Two of these wheels on one shaft drive a 430 mm wide rubber snowmobile track, whose windows are 42 mm wide and centred 115 mm to each side of its middle; between windows lie steel clips, 40 mm wide and 18.4 mm long, at a pitch of 44.45 mm, which stand 1.2 mm proud of the belt's inner face, and the belt is 6 mm thick. The shaft is a 27 mm hexagon that turns at 75 rpm with up to 150 Nm, one turn must move the track 0.62 m, and each wheel is held between faces 85 and 133 mm from the track's middle. Snow gets everywhere, it can be -30 °C, and four wheels are needed.

Moving 0.62 m a turn at this pitch takes 14 teeth. I choose HDPE because it stays tough in the cold and runs quietly on steel clips. For four wheels, turning from rod and milling the teeth needs no mould.

The 36 mm wide teeth stand in the middle of the 42 mm windows, with 3 mm on each side, and reach 12 mm above the rim. Each gap narrows to 24 mm at its rounded root, so a clip drops in freely. Beside the teeth, an 8 mm wide rim of 192 mm diameter carries the belt's centre band.

The hexagon runs through the full 48 mm. With 75 Nm on each wheel its flats see about 13 MPa at their edges, which polyethylene bears. Seven windows between hub and rim save weight.

The part in build123d (millimetres):

```python
"""Track sprocket. z = 0 is the rim's face, 85 mm from the track's middle, and z runs outward."""

import math
from functools import cache
from build123d import *

PITCH = 44.45
CLIP_T = 1.2
BELT_T = 6
TEETH, TOOTH_W, TOOTH_TIP_R, SPROCKET_W, SPROCKET_RIM = 14, 36, 108, 48, 8
PITCH_R = TEETH * PITCH / math.tau
RIM_R = PITCH_R - BELT_T / 2
HEX = 27
HEX_PLAY = 0.2


def window(inner, outer, count, spoke, corner):
    """One opening of a spoked wheel, on the x axis."""
    half = [r * math.tan(math.pi / count) - spoke / 2 / math.cos(math.pi / count) for r in (inner, outer)]
    with BuildSketch() as sketch:
        Polygon((inner, -half[0]), (outer, -half[1]), (outer, half[1]), (inner, half[0]), align=None)
        fillet(sketch.vertices(), corner)
    return sketch.sketch


def tooth_gap():
    """The gap of a track wheel in which a clip lies, on the x axis."""
    root, top = RIM_R - CLIP_T - 0.05, TOOTH_TIP_R + 8
    with BuildSketch() as sketch:
        Polygon((root, -12), (top, -22), (top, 22), (root, 12), align=None)
        fillet(sketch.vertices().group_by(Axis.X)[0], 5.5)
    return sketch.sketch


def turned(*points):
    """The half section of a round piece, from (diameter, z)s."""
    with BuildSketch(Plane.XZ) as sketch:
        Polygon(*[(d / 2, z) for d, z in points], align=None)
    return sketch.sketch


SPROCKET_WINDOW = (36, 76, 7, 12, 9)


def toothed_wheel(bore):
    """The rim carries the track's centre band, and the teeth reach into its windows."""
    step, teeth = 2 * RIM_R - 4, SPROCKET_W - TOOTH_W
    with BuildPart() as part:
        revolve(turned((2 * RIM_R, 0), (2 * RIM_R, SPROCKET_RIM), (step, SPROCKET_RIM), (step, teeth), (2 * TOOTH_TIP_R, teeth),
                       (2 * TOOTH_TIP_R, SPROCKET_W - 3), (2 * TOOTH_TIP_R - 6, SPROCKET_W), *bore), Axis.Z)
        with BuildSketch():
            with PolarLocations(0, SPROCKET_WINDOW[2]):
                add(window(*SPROCKET_WINDOW))
        extrude(amount=SPROCKET_W, mode=Mode.SUBTRACT)
        with BuildSketch(Plane.XY.offset(teeth)):
            with PolarLocations(0, TEETH):
                add(tooth_gap())
        extrude(amount=TOOTH_W, mode=Mode.SUBTRACT)
    return part.part


@cache
def make_track_sprocket():
    with BuildPart() as part:
        add(toothed_wheel([(HEX + 2, SPROCKET_W), (HEX - 1, SPROCKET_W - 1.5), (HEX - 1, 1.5), (HEX + 2, 0)]))
        with BuildSketch():
            RegularPolygon((HEX + HEX_PLAY) / 2, 6, major_radius=False)
        extrude(amount=SPROCKET_W, mode=Mode.SUBTRACT)
    return part.part


result = make_track_sprocket()
```
